This beam closes one end of a heavy trolley's welded frame, in front of the battery bay. Datum: the beam's middle, at its lower edge.

- It fills the edge from 0 to 200 mm height, under a 20 mm deck, between two corner posts 1,880 mm apart.
- Four upright girder webs, 25 mm thick, end against it at 492.5 and 677.5 mm to each side. Their ends can be cut to fit.
- Charging gas gathers under the deck, between the inner webs. It needs at least 60 cm² of outlet, all above 150 mm height.
- A socket key up to 20 mm thick must pass straight through at 350 mm to each side, 135 mm high.
- It takes knocks from traffic but no planned share of the payload.
- Dry hall, dust.
- 60 a year.

A standard section does this job: channel 200 x 90 in S235, shown with even walls of 12 mm and sawn to 1,880 mm. Its back makes the flat outer face. Its flanges point inward and give the deck and the girder ends 90 mm of depth to weld to. A flat plate would close the gap too, but a knock between the webs would bend it far more easily.

The gas leaves through fifteen 24 mm holes at 60 mm pitch: 15 x 4.52 = 68 cm². Their centres lie at 168 mm, as high as a drill conveniently goes: the upper flange starts 8 mm above the holes' edges. 36 mm of steel stays between neighbours in the row, and 10 mm between the row and each key hole. The row spans 864 mm, within the 960 mm between the inner webs.

Two more holes, 350 mm to each side and 135 mm high, let the key through. They have the same 24 mm diameter, so one drill makes all seventeen.

The part in CadQuery (millimetres):

```python
"""Vented beam. Lets the charging gas out at the far end, and the steering's key in.

The origin lies on the outer face, at one end and at half height: x runs up, y inward and z along the beam.
So the brief's height is x + 100, and its distance to each side counts from z = 940."""

import cadquery as cq

SIDES = (-1, 1)  # left, right; near, far
WIDTH = 2200
HEIGHT = 650
DECK_T = 20
CHANNEL_H, CHANNEL_W, CHANNEL_T = 200, 90, 12  # rolled channel, with even walls and no root radii
UNDER_DECK = HEIGHT - DECK_T
EDGE_Z = UNDER_DECK - CHANNEL_H
CORNER_LEG = 160
END_BEAM_L = WIDTH - 2 * CORNER_LEG
SWIVEL_X = 650
ARM_Z = 430
ARM_T = 50
ARM_TOP = ARM_Z + ARM_T
MODULE = 5
RING_TEETH = 100
PINION_TEETH = 20
PINION_REACH = MODULE * (RING_TEETH + PINION_TEETH) / 2
PINION_X = SWIVEL_X - PINION_REACH
STEER_INPUT = (0, 85, 85)
CRANK_Z = ARM_TOP + STEER_INPUT[2]
BEAM_VENTS = [(68, END_BEAM_L / 2 + k * 60) for k in range(-7, 8)]  # 68 cm2 at the top of the battery bay, to EN 62485-3
BEAM_HOLES = (24, BEAM_VENTS + [(CRANK_Z - EDGE_Z - CHANNEL_H / 2, END_BEAM_L / 2 + s * PINION_X) for s in SIDES])  # and two for the steering's key

width = CHANNEL_H
depth = CHANNEL_W
wall = CHANNEL_T
length = END_BEAM_L
holes = BEAM_HOLES[1]
hole = BEAM_HOLES[0]

result = (
    cq.Workplane("XY")
    .polyline([
        (-width / 2, 0),
        (width / 2, 0),
        (width / 2, depth),
        (width / 2 - wall, depth),
        (width / 2 - wall, wall),
        (-width / 2 + wall, wall),
        (-width / 2 + wall, depth),
        (-width / 2, depth),
    ])
    .close()
    .extrude(length)
    .copyWorkplane(cq.Workplane("XZ"))
    .pushPoints(holes)
    .hole(hole, wall)
)
```
